Floor of an 8 kg rack-mounted pump controller, 2,000 a year. Datum: middle of the case's lower rear edge; x right seen from the rear, y forward, z up. Positions are (x, y) in mm.
- Underside at z 2.4; side panels 193 apart.
- End walls: inner faces y 1.2 and 398.8, 1 mm bend inside; side flanges reach y 18 and 382. M3 from below: x ±33, ±84, y 10, 390.
- Screwed from below: supply M4 (-80/-4, 204/344); heat sink M3 (15/85, 163/303); pillars M3 (-22, 124), (±45, 376.5).
- Feet, M4 from below: (±75, 72/372). Bulkhead, M4 from above: (-80/-45, 124).
- Shelf supports M3: (-87/49, 105), (49, 36).
- Interface board M3: (-80/-31/18, 62), (-79.5/-42.5, 15.5), (-22.5/2.5, 13.5). The two at y 13.5 and the two at y 15.5 each take a 100 N plug push as a pair.
- M4 earth studs: (-75/-5, 148), (62, 60).
- Side vents: y 228 to 380, above z 9.

The floor has to hold many screws, conduct earth and leave the vents open. I choose 1.2 mm DC01 steel, punched, bent and zinc-plated, because plating keeps the earth contacts conductive where paint would not.

The flat is 187.4 x 393 mm, which clears the bends of the end walls. Rims 18 mm high stiffen the long sides and stop 4 mm short of the walls' flanges. From y 222 forward they step down to 6.2 mm, so their edge lies at z 8.6, just under the vents.

Thin sheet holds too little thread, so the end-wall, foot and bulkhead screws get drawn and tapped collars. With 1.1 mm of collar the thread is 2.3 mm long, 3.3 turns of M4. The interface board and the shelf stand on pressed standoffs in 4.2 mm holes. A plug push puts 50 N on each standoff of its pair.

The part in FreeCAD (millimetres):

```python
"""Tray."""

import FreeCAD as App
import Part
from FreeCAD import Vector

W = 196
L = 400
T, R = 1.2, 1  # sheet, inner bend radius
PLAY = 0.3  # from each side panel's outer face to the case's full width
INNER = W / 2 - T - PLAY  # half the width between the side panels
RELIEF = R + 1.5 * T  # from a flange's outer face to the end of its relief
TRAY_Z, TRAY_END, TRAY_RIM, RIM_END = 2 * T, 3.5, 18, 22
LOW_RIM, RIM_STEP = 6.2, 222  # the rims step down beside the vents
FLOOR = TRAY_Z + T
BULKHEAD_Y = 114
COLLAR = 1.1  # height of the drawn and tapped collars
CLEAR = {3: 3.4, 4: 4.5}
CLINCH_D = 4.2  # shank of the pressed standoffs
REMOTE_AT, SERIAL_AT, SERIAL_PITCH = (-61, 14), (-10, 15.3), 25
SUPPLY_AT = (-42, 274)
SUPPLY_PITCH = (76, 140)
SINK_AT = (50, 233)
SINK = (76, 240, 26)
SINK_LEG = 6
SINK_FEET = [(s * (SINK[0] - SINK_LEG) / 2, y) for s in (-1, 1) for y in (-70, 70)]


def grid(xs, ys):
    return [(x, y) for x in xs for y in ys]


def corners(at, dx, dy):
    return grid((at[0] - dx / 2, at[0] + dx / 2), (at[1] - dy / 2, at[1] + dy / 2))


def on(at, points):
    return [(at[0] + x, at[1] + y) for x, y in points]


INTERFACE = dict(at=(-31, 36), holes=grid((-49, 0, 49), [26]))
REMOTE_EARS, SERIAL_EARS = (37, 15.5), (SERIAL_PITCH, 13.5)  # pitch of the screws, and their y
SOCKET_HOLES = [(at[0] + s * pitch / 2, y)
                for at, (pitch, y) in ((REMOTE_AT, REMOTE_EARS), (SERIAL_AT, SERIAL_EARS)) for s in (-1, 1)]
TRAY_SEATS = grid((-84, -33, 33, 84), (10, L - 10))
FOOT_SEATS = grid((-75, 75), (72, 372))
SUPPLY_SEATS = corners(SUPPLY_AT, *SUPPLY_PITCH)
SINK_SEATS = on(SINK_AT, SINK_FEET)
PILLARS = [(-22, 124), (-45, 376.5), (45, 376.5)]
SHIELD_POSTS = [(-87, 105), (49, 105), (49, 36)]
BULKHEAD_FEET = [(x, BULKHEAD_Y + 10) for x in (-80, -45)]
TRAY_POSTS = on(INTERFACE["at"], INTERFACE["holes"]) + SOCKET_HOLES
EARTH_STUDS = [(-75, 148), (-5, 148), (62, 60)]  # supply, 0 V, pump


def rounded(half, base, rim, radius):
    """Block between the ends of the rims, its two long lower edges rounded."""
    block = Part.makeBox(2 * half, L - 2 * RIM_END, rim - base, Vector(-half, RIM_END, base))
    edges = [e for e in block.Edges
             if abs(e.CenterOfMass.z - base) < 0.01 and abs(abs(e.CenterOfMass.x) - half) < 0.01]
    return block.makeFillet(radius, edges)


def channel(half, base, rim):
    """U channel: half its outer width, its outer face, the edge of its rims."""
    return rounded(half, base, rim, R + T).cut(rounded(half - T, base + T, rim, R))


def cylinders(points, d, z, height):
    return [Part.makeCylinder(d / 2, height, Vector(x, y, z)) for x, y in points]


def holes(points, d):
    return cylinders(points, d, 0, 2 * FLOOR)


tray = channel(INNER, TRAY_Z, TRAY_Z + TRAY_RIM)
tray = tray.cut(Part.makeBox(W, L, TRAY_RIM, Vector(-W / 2, RIM_STEP, TRAY_Z + LOW_RIM)))
half = INNER - RELIEF
floor = Part.makeBox(2 * half, L - 2 * TRAY_END, T, Vector(-half, TRAY_END, TRAY_Z))
tray = tray.fuse(floor).removeSplitter()

# Tapped collars, drawn out of the back of the sheet
tray = tray.multiFuse(
    cylinders(TRAY_SEATS, 3 + T, FLOOR, COLLAR)
    + cylinders(FOOT_SEATS, 4 + T, FLOOR, COLLAR)
    + cylinders(BULKHEAD_FEET, 4 + T, TRAY_Z - COLLAR, COLLAR)
)

tray = tray.cut(
    holes(SUPPLY_SEATS, CLEAR[4])
    + holes(SINK_SEATS + PILLARS, CLEAR[3])
    + holes(TRAY_POSTS + SHIELD_POSTS, CLINCH_D)
    + holes(EARTH_STUDS, 4)
    + holes(TRAY_SEATS, 3)
    + holes(FOOT_SEATS + BULKHEAD_FEET, 4)
)

result = tray.removeSplitter()
Part.show(result)
```
